Two belts at the rear of a robot's forearm are fitted, and their tension measured, through windows in its flat side. One cover must close both against dust.

Datum: the casting's rear face, x forward; y from the middle.

- First window: x 28 to 64, y −170 to −30.
- Second window: x 0 to 64, y 30 to 170. It is open to the rear, where the edge of a bolted-on plate, 20 thick, continues the flat side.
- M5 threads in the casting at x = 20 and 71, each at y = 0 and ±178; in the plate's edge at x = −10, y = ±100.
- A motor's square flange begins at x = 82.
- The flat side ends at y = ±193.

There is no load beyond a knock. It is opened only for belt service. 100 a year.

All the faces to be covered lie in one plane, so the cover is a flat sheet with no bends. It is 2 mm DC01, laser-cut, its edges broken, and painted.

It measures 96 × 376, with corners of radius 8. In front it ends at x = 78: that laps the windows by 14 and stays 4 clear of the motor. At the sides it laps them by 18. At the rear it covers 18 of the plate's 20, so it also bridges the joint between casting and plate, where dust would otherwise enter the open window.

Eight 5.5 holes match the threads. Six screws hold it to the casting and two to the plate's edge. The middle pair, at y = 0, presses the sheet down between the windows. A film of sealant does the sealing, so no gasket groove is needed.

The part in FreeCAD (millimetres):

```python
"""Belt cover. Here the casting's rear face is at x = -178, not 0; the sheet's face at z = 2 lies on the casting."""

import FreeCAD as App
import Part
from FreeCAD import Vector

CLEAR = {3: 3.4, 4: 4.5, 5: 5.5, 6: 6.6, 8: 9, 10: 11, 12: 13.5, 16: 17.5, 20: 22, 24: 26}


def grid(xs, ys):
    return tuple((x, y) for x in xs for y in ys)


SHEET_T = 2
FORE_REAR = -178
MOTOR_PLATE_T = 20
BELT_COVER = (-196, -100, -188, 188)
BELT_COVER_SCREWS, COVER_EDGE_SCREWS = grid((-158, -107), (-178, 0, 178)), grid([FORE_REAR - MOTOR_PLATE_T / 2], (-100, 100))


def oblong(x0, x1, y0, y1, r, height):
    """A plate on z = 0 with its upright edges rounded."""
    plate = Part.makeBox(x1 - x0, y1 - y0, height, Vector(x0, y0, 0))
    return plate.makeFillet(r, [e for e in plate.Edges if e.BoundBox.ZLength > height / 2])


cover = oblong(*BELT_COVER, 8, SHEET_T)
holes = [
    Part.makeCylinder(CLEAR[5] / 2, SHEET_T + 2, Vector(x, y, -1))
    for x, y in BELT_COVER_SCREWS + COVER_EDGE_SCREWS
]

result = cover.cut(holes)
Part.show(result)
```
